A quadcopter's video unit sits on a plate in the rear bay, under the battery deck. It needs a cover against dirt and the battery strap, yet air has to flow over it.

From the frame centre, x right and y forward, the unit is centred on (0, −53) and measures 32 wide, 34 long and 14 mm high. The deck lies 20 mm above the plate. The strap, 20 wide and 2 mm thick, passes between your cover and the deck. So does the thinner cable tie that holds the battery's lead, at the deck's rear end.

Standoffs of 5 mm join plate and deck at (±15, −30.5), and you may use them. Two more at (±16, −77) wear antenna sleeves 9 mm across; keep clear of those. The plate is 38 mm wide. With the deck off, the cover should lift away without tools. Parked cars reach 60 °C. We'll make 1,200 a year.

The strap sets the height. The roof's top lies 17.5 mm above the plate, which leaves 2.5 mm for a 2 mm strap. With walls of 1.4 mm the room inside is 16.1 mm high and 35.2 mm wide, enough for the unit with air round it. Both ends are open, so that air flows through lengthwise.

Two eyes at the front slide down the standoffs, with bores of 5.4 mm. They rise past the roof to 19.6 mm, so the deck keeps the cover down with 0.4 mm of play, and no screw is needed. The rear corners are cut away 5 mm round the other standoffs' axes, which clears the 9 mm sleeves.

It is printed in PETG, which stands 60 °C. It stands on its front end in the printer, so that the roof becomes an upright wall and needs no support inside; only the front edge beside the eyes does.

The part in CadQuery (millimetres):

```python
"""Video cover. A hood over the rear bay, open at both ends for air; its eyes slide down the bay standoffs and rise past the roof to the deck, which keeps it there."""

import cadquery as cq

BAY_POST = (15, -30.5)
TAIL_POST = (16, -77)
REAR_POST_H = 20
POST_D = 5
SLEEVE_D = 9
SLEEVE_BORE, SLEEVE_LEAD = POST_D + 0.4, 0.3
SLEEVE_H = REAR_POST_H - 0.4  # shut in between the middle plate and the deck
COVER_W, COVER_FRONT, COVER_END = 38, -31, -74.5
STRAP_ROOM = 2.5  # between roof and deck, for the battery strap and the lead's tie
COVER_H, COVER_WALL, COVER_EDGE = REAR_POST_H - STRAP_ROOM, 1.4, 0.4
COVER_EYE, COVER_EYE_EDGE = COVER_W - 2 * BAY_POST[0], 1.5
COVER_NOTCH = SLEEVE_D + 1  # the rear corners clear the antenna mount
UP = (True, True, False)


def pair(*points):
    """Each point and its mirror image, left first."""
    return [(side * x, y) for x, y in points for side in (-1, 1)]


def post_bores(places, height):
    """Bores that slide over the standoffs, with a lead-in at each end."""
    r, c = SLEEVE_BORE / 2, SLEEVE_LEAD
    bore = (
        cq.Workplane("XZ")
        .polyline([(0, 0), (r + c, 0), (r, c), (r, height - c), (r + c, height), (0, height)])
        .close()
        .revolve(360, (0, 0, 0), (0, 1, 0))
        .val()
    )
    return cq.Workplane("XY").pushPoints(places).eachpoint(lambda at: bore.moved(at))


length = COVER_FRONT - COVER_END
middle = (0, COVER_END + length / 2, 0)
hood = (
    cq.Workplane("XY", origin=middle)
    .box(COVER_W, length, COVER_H, centered=UP)
    .edges("|Y and >Z")
    .chamfer(COVER_EDGE)
)
inside = cq.Workplane("XY", origin=middle).box(
    COVER_W - 2 * COVER_WALL, length, COVER_H - COVER_WALL, centered=UP
)
eyes = (
    cq.Workplane("XY")
    .pushPoints(pair(BAY_POST))
    .rect(COVER_EYE, COVER_EYE)
    .extrude(SLEEVE_H)
    .edges("|Z")
    .chamfer(COVER_EYE_EDGE)
)
notches = (
    cq.Workplane("XY")
    .pushPoints(pair(TAIL_POST))
    .box(COVER_NOTCH, COVER_NOTCH, COVER_H, centered=UP)
)

result = (
    hood.cut(inside)
    .union(eyes)
    .cut(notches)
    .cut(post_bores(pair(BAY_POST), SLEEVE_H))
)
```
